Design the fitting that holds the top of a drone's leg against the underside of its hub.

- The underside is flat and level. The leg's axis meets it at the datum point and leans outward going down, 20° from upright.
- The leg is a ground carbon tube, 18 mm outside and 16 mm inside. Its end lies 5.5 mm from the datum along the axis.
- M3 x 12 screws go up into threaded posts at three points on the underside: 15 mm inboard, 15 mm forward and 15 mm aft.
- A 3 g landing gives 265 N upward and about 250 N sideways.
- A broken leg must slide out after loosening one screw here, reached from the side.
- Make 800 a year.

The slanted seat is simplest to cut if the piece is built round the leg's axis. It is contoured and bored from its mouth in 6061-T6, then tilted 20 degrees to face the flange.

The barrel is 22 mm outside and 27 mm long, with an 18.05 mm bore that takes 21.5 mm of tube. The tube's end stops on a shoulder, as the bore continues at only 14 mm, so landing loads go in end-on and the clamp needn't hold them.

Three lobes, 10 mm wide, reach the screws. They are faced parallel to the hub and 3 mm thick, so the heads sit square. The sideways load is about 250 / 3 = 83 N a screw.

A single lug on the outer side closes a 1.5 mm sawn slit with one M3 screw. It is 11 mm long, at the mouth only, which leaves the flange end unslit and stiff.

The slit is cut by a 63 mm saw, centred 20 mm out from the axis and 16 mm beyond the mouth. A 40 mm saw centred 4.5 mm beyond the mouth would cut slightly deeper, but it has a 10 mm bore, so its arbor would run at least 0.5 mm into the lug, and its collar farther. The larger saw has room for a 30 mm collar, 1 mm clear of the lug. It slits the wall about 14 mm deep and stays 1.9 mm clear of the bore's far side.

The part in OpenSCAD (millimetres):

```openscad
// Leg socket. The origin is the datum point; z runs up the leg's axis, 20 degrees from upright, and x points outward.

$fn = 96;
eps = 0.01;

M3 = 3;
CLEAR_M3 = 3.2;
SPOT_D = 6;
CORNER_R = 2;
LUG_ROOT_R = 4;  // where a clamp lug meets its ring
LEAD_IN = 0.4;
SLIT_W = 1.5;
TUBE_PLAY = 0.05;  // the ground tubes have 0.05 to 0.1 of play until they are clamped
LEG_D = 18;
SPLAY = 20;
LEG_SOCKET_D = 22;
LEG_SOCKET_L = 27;
LEG_SOCKET_BORE = 14;
LEG_SEAT = 5.5;  // from the hub's underside to the strut's end, along the strut
FLANGE_T = 3;
FLANGE_PITCH = 15;
FLANGE_LOBE = 10;
FLANGE_FLOOR = 5;
FLANGE_HOLES = [[-FLANGE_PITCH, 0], [0, FLANGE_PITCH], [0, -FLANGE_PITCH]];
LEG_LUG_W = 10;
LEG_LUG_L = 11;
LEG_LUG_OUT = 18;
LEG_SCREW_OUT = 14.5;
LEG_SAW_D = 63;
LEG_SAW_AT = [20, 16];  // centre of the slit's arc: out from the axis, beyond the mouth; a 30 mm collar clears the lug

r = LEG_SOCKET_D / 2;
far = 2 * LEG_SOCKET_L;
screw_z = LEG_LUG_L / 2 - LEG_SOCKET_L;

// A hole down from its mouth at the origin.
module drill(diameter, depth) {
    translate([0, 0, -depth])
        cylinder(h = depth + eps, d = diameter);
}

module lead_in(diameter) {
    translate([0, 0, -LEAD_IN - eps])
        cylinder(h = LEAD_IN + 2 * eps, r1 = diameter / 2 - eps, r2 = diameter / 2 + LEAD_IN + eps);
}

module window(x0, x1, y0, y1, radius = 0) {
    offset(r = radius) offset(delta = -radius)
        translate([x0, y0]) square([x1 - x0, y1 - y0]);
}

// Rounds the inner corners only.
module rooted(radius) {
    offset(r = -radius) offset(delta = radius) children();
}

// A step outward and upward, in the strut's own x and z.
function on_leg(p) = [p[0] * cos(SPLAY) + p[1] * sin(SPLAY),
                      p[1] * cos(SPLAY) - p[0] * sin(SPLAY)];

// A level frame, as a fitting on a strut sees it.
module level() {
    rotate([0, SPLAY, 0]) children();
}

module leg_socket_section() {
    rooted(LUG_ROOT_R) {
        circle(d = LEG_SOCKET_D);
        translate([0, -LEG_LUG_W / 2]) square([LEG_LUG_OUT, LEG_LUG_W]);
    }
}

module leg_flange_plan() {
    rooted(LUG_ROOT_R) {
        circle(d = LEG_SOCKET_D);
        translate([0, -LEG_LUG_W / 2]) square([LEG_LUG_OUT, LEG_LUG_W]);
        for (p = FLANGE_HOLES)
            hull() {
                circle(d = FLANGE_LOBE);
                translate([on_leg([p[0], -FLANGE_T / 2])[0], p[1]]) circle(d = FLANGE_LOBE);
            }
    }
}

difference() {
    union() {
        translate([0, 0, -LEG_SOCKET_L])
            linear_extrude(LEG_SOCKET_L) leg_socket_section();
        translate([0, 0, -FLANGE_FLOOR])
            linear_extrude(LEG_SOCKET_L) leg_flange_plan();
    }

    level() translate([-far, -far, 0]) cube([2 * far, 2 * far, far]);

    // above the clamp lug
    rotate([90, 0, 0])
        linear_extrude(2 * r, center = true)
            window(r, far, LEG_LUG_L - LEG_SOCKET_L, far, CORNER_R);

    // the lobes are faced for their screws
    level() translate([0, 0, -FLANGE_T - far])
        linear_extrude(far) {
            window(-far, -r - 0.5, -far, far);
            window(-far, far, r + 0.5, far);
            window(-far, far, -far, -r - 0.5);
        }

    // the leg's seat and bore
    translate([0, 0, -LEG_SOCKET_L]) rotate([180, 0, 0]) {
        drill(LEG_D + TUBE_PLAY, LEG_SOCKET_L - LEG_SEAT);
        drill(LEG_SOCKET_BORE, far);
        lead_in(LEG_D + TUBE_PLAY);
    }

    // flange screws
    level()
        for (p = FLANGE_HOLES)
            translate(p) drill(CLEAR_M3, FLANGE_T + eps);

    // clamp screw
    translate([LEG_SCREW_OUT, r, screw_z]) rotate([-90, 0, 0]) {
        drill(SPOT_D, r - LEG_LUG_W / 2);
        drill(CLEAR_M3, r);
        drill(M3, 2 * r);
    }

    // slit
    translate([LEG_SAW_AT[0], 0, -LEG_SOCKET_L - LEG_SAW_AT[1]]) rotate([90, 0, 0])
        cylinder(h = SLIT_W, d = LEG_SAW_D, center = true, $fn = 240);
}
```
